The rear end of a moving beam rides on a guide rod, and a lead screw pushes it along. This part joins the three. Datum: screw axis, x right from the beam's middle, y rear, z up.
- Rod 6 mm at z -22, with two ball bushes 12 x 19. They alone keep the beam square, so they must be in line.
- Nut: barrel 10 x 10, flange 19, three M2.5 on a 15 mm circle, fitted from the left.
- Beam: rear face at y -13, wall 5 thick, lower edge z -3, M3 threads at x -5.5 and 6.5, z 10.5.
- A motor's underside lies at z 15.5.
- End stops on the rod are 146 apart; at least 100 mm of travel is wanted.
- Home switch: slot 3.2 wide at y 0, open upward from z -40 to -32. Its light crosses the slot 21 mm right of the left end stop, and must be broken before the leg meets that stop.
- Thrust up to 40 N; beam and load weigh 8 N. 150 a year.

Squareness depends on the two ball bushes, so both go into one 12.02 bore, made in a single pass from the left up to a shoulder. End to end they're 38 mm long. With a 2 mm wall beyond the shoulder the leg measures 40 along the rod, which leaves 106 mm of travel.

The nut's seat is cut from the same side in the same set-up, so screw and rod stay parallel. That's why I mill it from 6061 in one piece. The bushes' barrel is 15 across with a 1.5 mm wall, and the bushes are held by retaining compound.

The beam's lower edge stands on a 5 mm ledge, which takes the weight, so the two long M3 screws only clamp. The top ends at z 14, 1.5 mm under the motor.

A 2 mm fin below the barrel reaches z -37.5 and serves as the switch's flag, so no extra piece has to be adjusted.

CAD program (CadQuery, mm):

```python
"""Rear leg. Carries the beam's rear end on the rear X rod, and holds the X nut; the origin lies on the X screw."""

import math
import cadquery as cq

X_AXIS_Y, X_SCREW_Z, X_ROD_Z = 78, 57, 35
ROD_D = 6
BALL_BUSH_D = 12
BALL_BUSH_L = 19
Y_SCREW_Z = 90
BEAM_REAR = 65
BEAM_BOTTOM = -36
REAR_T = 5
FLANGE_RIGHT = 11
LEG_LEFT, LEG_SEAT, LEG_HALF, LEG_TOP = -29, -10, 7.5, 14  # the leg counts from the X screw
LEG_SCREWS = [(-5.5, 10.5), (6.5, 10.5)]
FLAG_T, FLAG_H = 2, 8
NUT_BARREL_D = 10
NUT_PCD = 15
PITCH = {2: 0.4, 2.5: 0.45, 3: 0.5, 5: 0.5, 8: 1}  # M5 and M8 are fine threads
CLEARANCE = {2.5: 2.9, 3: 3.4}


def round_off(body, radius, *corners):
    """Fillets the edges along X that lie nearest to the given (y, z) points."""
    middle = (LEG_SEAT + FLANGE_RIGHT) / 2
    edges = [
        body.edges("|X").edges(cq.selectors.NearestToPointSelector((middle, y, z))).val()
        for y, z in corners
    ]
    return body.newObject(edges).fillet(radius)


def hole(body, plane, origin, d, lead_in, depth=None):
    """A hole with a 45 degree lead-in at its mouth."""
    mouth = cq.Workplane(plane, origin=origin)
    return body.copyWorkplane(mouth).pushPoints([(0, 0)]).cskHole(d, d + 2 * lead_in, 90, depth)


def tapped(d, depth):
    """A blind thread along +X, with the tap drill three pitches deeper."""
    drill_r = (d - PITCH[d]) / 2
    drill_depth = depth + 3 * PITCH[d]
    tip = drill_depth + drill_r * math.tan(math.radians(20))
    return (
        cq.Workplane("XY")
        .polyline([(0, 0), (0, d / 2), (depth, d / 2), (depth, drill_r), (drill_depth, drill_r), (tip, 0)])
        .close()
        .revolve(360, (0, 0), (1, 0))
    )


def nut_holes(first):
    return [(NUT_PCD / 2 * math.cos(math.radians(first + a)), NUT_PCD / 2 * math.sin(math.radians(first + a))) for a in (0, 120, 240)]


face, rod, ledge = BEAM_REAR - X_AXIS_Y, X_ROD_Z - X_SCREW_Z, Y_SCREW_Z + BEAM_BOTTOM - X_SCREW_Z
sole, waist = rod - LEG_HALF, -12
width = FLANGE_RIGHT - LEG_SEAT

side = cq.Workplane("YZ", origin=(LEG_SEAT, 0, 0))
leg = (
    side.polyline([
        (face, LEG_TOP),
        (LEG_HALF, LEG_TOP),
        (LEG_HALF, rod),
        (-LEG_HALF, rod),
        (-LEG_HALF, waist),
        (face - REAR_T, waist),
        (face - REAR_T, ledge),
        (face, ledge),
    ])
    .close()
    .extrude(width)
)
leg = leg.union(cq.Workplane("YZ", origin=(LEG_SEAT, 0, rod)).circle(LEG_HALF).extrude(width))
# flag for the X home switch
flag = (
    cq.Workplane("YZ", origin=(LEG_SEAT, 0, 0))
    .center(0, (sole - FLAG_H + rod) / 2)
    .rect(FLAG_T, rod - sole + FLAG_H)
    .extrude(width)
)
leg = leg.union(flag)
leg = round_off(leg, 5.2, (-LEG_HALF, waist), (-FLAG_T / 2, sole), (FLAG_T / 2, sole))
leg = round_off(leg, 2, (face - REAR_T, waist))

# both ball bushes go into one bore, up to its shoulder
leg = leg.union(cq.Workplane("YZ", origin=(LEG_LEFT, 0, rod)).circle(LEG_HALF).extrude(LEG_SEAT - LEG_LEFT))
leg = hole(leg, "ZY", (LEG_LEFT, 0, rod), BALL_BUSH_D + 0.02, 0.3, 2 * BALL_BUSH_L)
leg = hole(leg, "YZ", (FLANGE_RIGHT, 0, rod), ROD_D + 1, 0.3)

leg = hole(leg, "ZY", (LEG_SEAT, 0, 0), NUT_BARREL_D + 0.2, 0.3)
for y, z in nut_holes(180):
    leg = leg.cut(tapped(2.5, 6).translate((LEG_SEAT, y, z)))

leg = (
    leg.copyWorkplane(cq.Workplane("XZ", origin=(0, face, 0)))
    .pushPoints(LEG_SCREWS)
    .hole(CLEARANCE[3])
)

result = leg
```
